- Driven wheel of a small classroom car, running at 110 rpm.
- Datum: the end of the drive shaft, in mm.
- Shaft: 5.4 round, flats 3.7 apart, free for 8.4 back from its end, with a pilot hole 6.4 deep for a 2.2 × 7 tapping screw, head 4.2 across.
- Tyre: a rubber ring, 38 outside, of 2.8 round cord, centred 2.1 inboard of the shaft's end. It must not slip or come off.
- The gearbox reaches to 7.7 inboard of the shaft's end; up to 4 outboard is free for the wheel.
- Loads: 25 N from the floor and 50 N mm of torque.
- Pupils fit it with a screwdriver. 200,000 a year; two mould slides at most.

Torque should pass through the shaft's flats, so that the screw can't work loose. The hub leaves 0.1 mm at each flat for easy fitting, and four small ribs then crush on the flats and take up the play. They sit 2.4 mm apart, so a working pair carries 50 / 2.4 = 21 N each. The hub's 1.2 mm end wall stops on the shaft's end, and the screw clamps it there with 5.8 mm of thread in the pilot.

I mould the wheel in ABS. The rim is 35 mm across, with a round groove that matches the cord. The groove holds the ring 0.4 mm further out than its free radius, and that stretch keeps it on. Two slides form the groove.

The web is 1.8 mm thick, stiffened by a cross of ribs 1 mm thick and 2.6 mm high. Eight hollow studs stand on the outer side, 1.8 mm beyond the shaft's end.

The model, in CadQuery:

```python
"""Wheel: z runs outboard from its flat inner face; the shaft's end, the brief's datum, is at z = 4.5."""

import cadquery as cq

DRAFT = 0.6
TYRE_D, TYRE_CORD = 38, 2.8
TYRE_GRIP = 0.4  # the groove's root stretches the ring by this much on the radius
RIM_D, RIM_BORE, RIM_W, WEB_T = 35, 29.6, 4.8, 1.8
HUB_D, HUB_H, HUB_END = 7.8, 5.7, 1.2
HUB_GRIP = 0.02  # the bore's round sides centre the wheel on the shaft
FLAT_PLAY, CRUSH_RIB_R, CRUSH, CRUSH_PITCH = 0.2, 0.5, 0.1, 2.4  # four ribs crush on the shaft's flats, so that no torque reaches the screw
STUD_D, STUD_HOLE, STUD_H, STUD_RADII = 3.5, 1.6, 6.3, (5.3, 9.8)
RIB_T, RIB_H = 1, 2.6
WHEEL_SCREW = (2.2, 7, 4.2, 1.8)  # thread, length, head across and high; it forms its own thread in the shaft, whose grip locks it
SHAFT_D = 5.4
SHAFT_FLATS = 3.7


def level(z):
    return cq.Workplane("XY", origin=(0, 0, z))


def flatted(d, flats, height):
    """A circle with two flats square to y."""
    return level(0).circle(d / 2).extrude(height).intersect(level(0).rect(d + 1, flats).extrude(height))


def cones(points, r_low, r_high, height, z=0):
    """A cone at each point, its low end at z from the workplane."""
    cone = cq.Solid.makeCone(r_low, r_high, height, pnt=cq.Vector(0, 0, z))
    return points.eachpoint(lambda loc: cone.moved(loc), True)


section = (
    cq.Sketch()
    .polygon([
        (0, 0), (RIM_D / 2, 0), (RIM_D / 2, RIM_W), (RIM_BORE / 2 + 0.2, RIM_W), (RIM_BORE / 2, WEB_T),
        (HUB_D / 2 + 0.1, WEB_T), (HUB_D / 2, HUB_H), (0, HUB_H), (0, 0),
    ])
    .vertices(cq.selectors.BoxSelector((HUB_D / 2, WEB_T - 0.1, -1), (RIM_D / 2 - 0.1, RIM_W + 0.1, 1)))
    .fillet(0.6)
    .reset()
    .push([(TYRE_D / 2 - TYRE_CORD / 2 + TYRE_GRIP, RIM_W / 2)])
    .circle(TYRE_CORD / 2, mode="s")
    .reset()
)
wheel = cq.Workplane("XZ").placeSketch(section).revolve(360, (0, 0, 0), (0, 1, 0))

wheel = wheel.union(level(WEB_T).rect(RIM_BORE + 0.6, RIB_T).extrude(RIB_H, taper=DRAFT))
wheel = wheel.union(level(WEB_T).rect(RIB_T, RIM_BORE + 0.6).extrude(RIB_H, taper=DRAFT))

for radius in STUD_RADII:
    studs = level(WEB_T).polarArray(radius, 0, 360, 4)
    wheel = wheel.union(cones(studs, STUD_D / 2 + 0.06, STUD_D / 2, STUD_H - WEB_T))
    depth = STUD_H - WEB_T - 0.5
    holes = level(STUD_H).polarArray(radius, 0, 360, 4)
    wheel = wheel.cut(cones(holes, STUD_HOLE / 2 - 0.05, STUD_HOLE / 2, depth, -depth))

wheel = wheel.cut(flatted(SHAFT_D - HUB_GRIP, SHAFT_FLATS + FLAT_PLAY, HUB_H - HUB_END))
wheel = wheel.faces("<Z").edges().filter(lambda e: e.Length() < 2 * SHAFT_D).chamfer(0.3)

crush_ribs = level(1).rarray(CRUSH_PITCH, SHAFT_FLATS + 2 * (CRUSH_RIB_R - CRUSH), 2, 2)
wheel = wheel.union(crush_ribs.circle(CRUSH_RIB_R).extrude(HUB_H - HUB_END - 1))
wheel = wheel.union(cones(crush_ribs, CRUSH_RIB_R / 2, CRUSH_RIB_R, 0.6, -0.6))

wheel = wheel.cut(level(0).circle(WHEEL_SCREW[0] / 2 + 0.1).extrude(HUB_H + 1))

result = wheel
```
